Design the frame round the suction mouth in the belly of a robot vacuum cleaner. Positions are x to the right and y forward from the body's centre. The frame fills a recess 3 mm deep with corners at (±57.5, 47.2), (±57.5, 35.7) and (±20.2, 11), rounded to 2.5, 3.5 and 6.5 mm in that order, and must not stand below the belly. Air goes up through a floor opening from x -22.2 to 22.2 and y 21.8 to 37.2. The frame also holds a rubber scraper 1.4 mm thick, which runs through (-54, 42), (-23, 20.2), (23, 20.2) and (54, 42).

An air duct above the floor is clamped by the same two 2.2 x 6.5 mm screws, driven from above at (±32, 39). There the floor has 5.4 mm holes, and the duct has 5.3 mm sockets that end 6 mm above the recess's roof, under 2 mm for the screw heads. Suction is 1,500 Pa, about 1 N over the mouth; grit and carpet rub the underside. 50,000 a year are needed.

No screw should show or catch hair underneath, so the fixing comes from inside. Two 5 mm bosses rise 5.8 mm through the floor into the duct's sockets. They stop 0.2 mm short of the sockets' ends, so the screws clamp frame, floor and duct together. Their pilot holes are blind, and the lower face stays closed.

The plate is 3 mm thick, flush with the belly, and about 0.5 mm smaller than its recess all round. The mouth measures 44 x 15 mm at the top and widens downward by 3 degrees. The scraper is glued into a groove 1.5 mm wide and 1.5 mm deep. Behind the mouth only about 0.9 mm of wall is left beside that groove, which is the thinnest place.

PC-ABS is tough enough for the rubbing and takes thread-forming screws. It is injection moulded, parted at the upper face and gated on the front edge.

The part in build123d (millimetres):

```python
"""Mouth surround. z counts up from the ground under the robot: the belly lies at 10, the recess's roof at 13."""

import math
from build123d import *

FLOOR = 3
THIN = 2
DRAFT = 0.6
LEAD_IN = 0.3  # chamfer at the mouth of a bore
PILOT_S = 1.8
BOSS_S = 5
BELLY_Z = 10
FLOOR_Z = BELLY_Z + FLOOR
MOUTH, MOUTH_SCREWS = (22, 22, 37), [(32, 39), (-32, 39)]
SURROUND = [(57, 46.7, 2), (57, 36, 3), (20, 11.5, 6)]
SCRAPER, SCRAPER_T, SCRAPER_Z = [(54, 42), (23, 20.2)], 1.4, (0.8, 11.5)


def polar(r, angle, centre=(0, 0)):
    return centre[0] + r * math.cos(math.radians(angle)), centre[1] + r * math.sin(math.radians(angle))


def lean(height, angle=DRAFT):
    return height * math.tan(math.radians(angle))


def both(points):
    """The right half of an outline, followed by its mirror image."""
    return [*points, *[(-p[0], *p[1:]) for p in reversed(points)]]


def shifted(points, by, closed=True):
    """The corners of a polyline moved to its left."""
    ways = [(Vector(*q[:2]) - Vector(*p[:2])).normalized() for p, q in zip(points, [*points[1:], points[0]])]
    if not closed:
        ways[-1] = ways[-2]
    moved = []
    for i, p in enumerate(points):
        a, b = ways[i - 1 if closed or i else 0], ways[i]
        step = Vector(-a.Y - b.Y, a.X + b.X) * (by / (1 + a.dot(b)))
        moved.append((p[0] + step.X, p[1] + step.Y, *[max(r - by * math.copysign(1, a.cross(b).Z), 0.6) for r in p[2:]]))
    return moved


def outline(points):
    """A polygon; a third number rounds that corner."""
    with BuildSketch() as sketch:
        with BuildLine():
            Polyline([p[:2] for p in points], close=True)
        make_face()
        for x, y, *radius in points:
            if radius:
                fillet(sketch.vertices().sort_by_distance((x, y, 0))[0], radius[0])
    return sketch.sketch


def discs(d, centres=((0, 0),)):
    with BuildSketch() as sketch:
        with Locations(*centres):
            Circle(d / 2)
    return sketch.sketch


def rib(points, thickness=THIN):
    return outline(shifted(points, thickness / 2, False) + shifted(points, -thickness / 2, False)[::-1])


def prism(sketches, z0, z1, draft=DRAFT, rounded=0):
    """Solids that have the sketches' size at z0 and narrow toward z1, where their edges may be rounded."""
    solids = []
    for sketch in sketches if isinstance(sketches, list) else [sketches]:
        for face in sketch.faces():
            solid = Solid.extrude(Pos(0, 0, z0) * face, (0, 0, z1 - z0))
            if draft:
                flanks = [f for f in solid.faces() if abs(f.normal_at().Z) < 0.5]
                solid = solid.draft(flanks, Plane((0, 0, z0), z_dir=(0, 0, z1 - z0)), draft)
            if rounded:
                solid = solid.fillet(rounded, solid.edges().group_by(Axis.Z)[-1 if z1 > z0 else 0])
            solids.append(solid)
    return solids


def pad(sketches, z0, z1, draft=DRAFT, on=Plane.XY, within=None, rounded=0, mode=Mode.ADD):
    solids = [on.location * s for s in prism(sketches, z0, z1, draft, rounded)]
    add([part for s in solids for part in (s & within).solids()] if within else solids, mode=mode)


def pocket(sketches, z0, z1, draft=DRAFT, on=Plane.XY, within=None, rounded=0):
    pad(sketches, z0, z1, draft, on, within, rounded, Mode.SUBTRACT)


def turned(points, a0=0, a1=360, centre=(0, 0)):
    """A solid of revolution from its (r, z) profile."""
    plane = Plane((*centre, 0), x_dir=(*polar(1, a0), 0), z_dir=(*polar(1, a0 - 90), 0))
    return Solid.revolve(plane * outline(points).face(), a1 - a0, Axis((*centre, 0), (0, 0, 1)))


def bores(d, centres, z0, z1, lead=LEAD_IN, both_ends=False, on=Plane.XY, draft=0):
    """Holes with a lead-in at z1, or at both ends."""
    r, depth = d / 2, math.copysign(lead, z1 - z0)
    foot = [(r + lead, z0), (r, z0 + depth)] if both_ends else [(r - lean(abs(z1 - z0), draft), z0)]
    add([on.location * turned([(0, z0), *foot, (r, z1 - depth), (r + lead, z1), (0, z1)], centre=c) for c in centres], mode=Mode.SUBTRACT)


def bosses(centres, z0, z1, d=BOSS_S, pilot=PILOT_S, sunk=0):
    """Screw bosses that stand on z0, with a lead-in and a tapered pilot."""
    way = math.copysign(1, z1 - z0)
    pad(discs(d, centres), z0 - way * 0.3, z1)
    bores(pilot + 2 * lean(3), centres, z0 - way * sunk, z1, draft=DRAFT)  # the pilot has its size in the middle of the thread


def surround_outline(grown=0):
    return outline(shifted(both(SURROUND), grown))


def mouth_outline(grown=0):
    x, y0, y1 = MOUTH
    return outline(shifted(both([(x, y1, 4), (x, y0, 1)]), grown))


def scraper_outline(thickness):
    return rib(both(SCRAPER), thickness)


with BuildPart() as surround:
    pad(surround_outline(), FLOOR_Z, BELLY_Z, 2)
    pocket(mouth_outline(), FLOOR_Z, BELLY_Z, -3)
    pocket(scraper_outline(SCRAPER_T + 0.1), BELLY_Z, SCRAPER_Z[1], 0)
    bosses(MOUTH_SCREWS, FLOOR_Z, 18.8)

result = surround.part
```
